This part joins a welded cantilever arm to the vertical carriage plate of a lift. The arm must come off and go back in the same place.

Positions are from the centre of the joint, x across and z up, in mm:
- Carriage: M12 threads at x = ±168 with z = -85, 0 and 85, and at x = ±100 with z = 85. Two 10 mm dowels at x = ±168, z = -42, standing 16 out.
- Arm: two tubes from x = ±98 to ±148 and z = -59 to 41, a floor plate below them down to z = -69, and gussets above them up to z = 103.
- Room: a gearbox begins at z = 109, and screw recesses begin at x = ±193.
- Moment: 1.6 kN m in work, about 8 kN m in a buffer crash, pulling at the top.
- 60 a year.

I cut the flange from S235 plate, since the arm is welded to it. At 380 × 210 mm it covers the bolts and gussets and stays 3 mm clear of the screw recesses and 4 mm below the gearbox.

In a crash the joint tries to open about its lower edge. The four upper screws are 190 mm from there, so each takes 8,000 / 0.19 / 4 = 10.5 kN, which an M12 cap screw carries.

Welding bows the plate. It therefore starts thicker and is faced to 18 mm afterwards, and the holes are made in the same set-up, square to the new face. The 18 mm also covers the dowels, with 2 mm to spare.

One dowel fits a round hole of 10.02 mm. The other fits a slot 3 mm longer than it is wide, so it stops rotation without fighting small errors over the 336 mm between them.

CAD program (FreeCAD, mm):

```python
"""Arm flange, from the centre of the joint. Up is y here, not z; the arm is welded on at z = 0, and the carriage lies against z = -18."""

import FreeCAD as App
import Part
from FreeCAD import Vector

SIDES = (-1, 1)
CLEAR = {3: 3.4, 4: 4.5, 5: 5.5, 6: 6.6, 8: 9, 10: 11, 12: 13.5, 16: 17.5, 20: 22}
ROOT_W = 380
ROOT_H = 210
ROOT_T = 18
ROOT_BOLTS = [(s * x, z) for s in SIDES for x, z in ((168, -85), (168, 0), (168, 85), (100, 85))]
ROOT_DOWELS = [(s * 168, -42) for s in SIDES]
DOWEL_D = 10
DOWEL_SLOT, DOWEL_SLOT_W = 3, DOWEL_D + 0.06  # the second dowel lies in a slot


def holes(d, points=((0, 0),)):
    """Holes right through, along z."""
    return [Part.makeCylinder(d / 2, ROOT_T, Vector(x, y, -ROOT_T)) for x, y in points]


def slot(length, width, point):
    """A slot right through, along x; the length is between the centres of its ends."""
    x, y = point
    z = -ROOT_T
    c, r = length / 2, width / 2
    a = Vector(x - c, y - r, z)
    b = Vector(x + c, y - r, z)
    d = Vector(x + c, y + r, z)
    e = Vector(x - c, y + r, z)
    wire = Part.Wire([
        Part.LineSegment(a, b).toShape(),
        Part.Arc(b, Vector(x + c + r, y, z), d).toShape(),
        Part.LineSegment(d, e).toShape(),
        Part.Arc(e, Vector(x - c - r, y, z), a).toShape(),
    ])
    return Part.Face(wire).extrude(Vector(0, 0, ROOT_T))


part = Part.makeBox(ROOT_W, ROOT_H, ROOT_T, Vector(-ROOT_W / 2, -ROOT_H / 2, -ROOT_T))
cuts = holes(CLEAR[12], ROOT_BOLTS)
cuts += holes(DOWEL_D + 0.02, ROOT_DOWELS[:1])
cuts.append(slot(DOWEL_SLOT, DOWEL_SLOT_W, ROOT_DOWELS[1]))

result = part.cut(cuts)
Part.show(result)
```
